People press and turn this piece on top of a pipette's plunger for hours a day. It also hides a screw that the service bench must reach without a tool.
- It goes on the head of an acetal knob. Heights are from the cap's lower rim. The head is 15.9 mm across up to 1.5, then steps out to 16.6 mm and ends at 6.1 in a flat ring of 12.4 mm inside diameter.
- Eight slots, 1 mm wide and 1.7 mm deep, cross that ring.
- The thumb presses with up to 35 N. Two fingers turn the cap with up to 50 N mm, and it must not slip on the knob.
- It must stay on in use and come off by a firm pull, many times over.
- Wiped daily with 70% ethanol, at 15 to 40 °C.
- Quantity: 20,000 a year.

A cap that pulls off by hand has to stretch over the knob's step each time. Polypropylene does that repeatedly and isn't harmed by ethanol. It is moulded in a simple two-part tool, and the beads strip off the core.

There are two beads, each 30° long, with 0.3 mm of hold under the step. The rest of the rim can flex between them. Their upper side is a 25° ramp, so a pull spreads the rim instead of shearing the bead. I estimate 35 N to remove it, to be tested.

Beads alone would let the cap slip round, so eight ribs under the ceiling enter the knob's slots and carry the torque.

The outside has eight shallow flats, 18.8 mm across, for the fingers. A 0.6 mm dish centres the thumb. The ceiling follows the dish and stays about 1.2 mm thick in the middle. As a plate resting on the knob's ring it sees 3 x 3.42 x 35/(8π x 1.2²) = 9.9 MPa under the full 35 N, well within what polypropylene bears.

CAD program (CadQuery, mm):

```python
"""Cap. Dished thumb cap with shallow flats; two short beads with 25 degree ramps let it be pulled off the knob, and eight ribs key it."""

import math

import cadquery as cq

KNOB_HEAD_D = 16.6
CAP_D = 19.2
CAP_H = 7.3
CAP_WALL = 1.2
CAP_FLATS = 8
KEYS, KEY_T, KEY_H, KEY_L, BEADS, BEAD_ARC = 8, 0.8, 1.5, 3, 2, 30
DISH_R, DISH_DEPTH = 40, 0.6


def turned(*points, arc=360):
    """A solid of revolution about z from (radius, height) points."""
    return cq.Workplane("XZ").polyline(points).close().revolve(arc, (0, 0, 0), (0, 1, 0))


r, bore, ceiling = CAP_D / 2, KNOB_HEAD_D / 2 + 0.05, CAP_H - CAP_WALL
bead = turned((bore + 0.1, 0), (bore - 0.35, 0.6), (bore - 0.35, 0.85), (bore + 0.1, 1.8), arc=BEAD_ARC)

plan = (
    cq.Sketch()
    .regularPolygon((r - 0.2) / math.cos(math.pi / CAP_FLATS), CAP_FLATS, angle=-10)
    .vertices()
    .fillet(7)
)
part = cq.Workplane("XY").placeSketch(plan).extrude(CAP_H, taper=1).faces(">Z").edges().fillet(1)
part = part.cut(cq.Workplane("XZ", origin=(0, 0, CAP_H + DISH_R - DISH_DEPTH)).sphere(DISH_R))
part = part.cut(
    turned((0, 0), (bore, 0), (bore - 0.05, ceiling), (bore - 2.3, ceiling), (2, ceiling - DISH_DEPTH), (0, ceiling - DISH_DEPTH))
)
for i in range(BEADS):
    part = part.union(bead.rotate((0, 0, 0), (0, 0, 1), i * 360 / BEADS))
keys = (
    cq.Workplane("XY", origin=(0, 0, ceiling - KEY_H))
    .polarArray(bore - 1.1 - KEY_L, 0, 360, KEYS)
    .box(KEY_L, KEY_T, KEY_H, centered=(False, True, False))
)
part = part.union(keys)

result = part
```
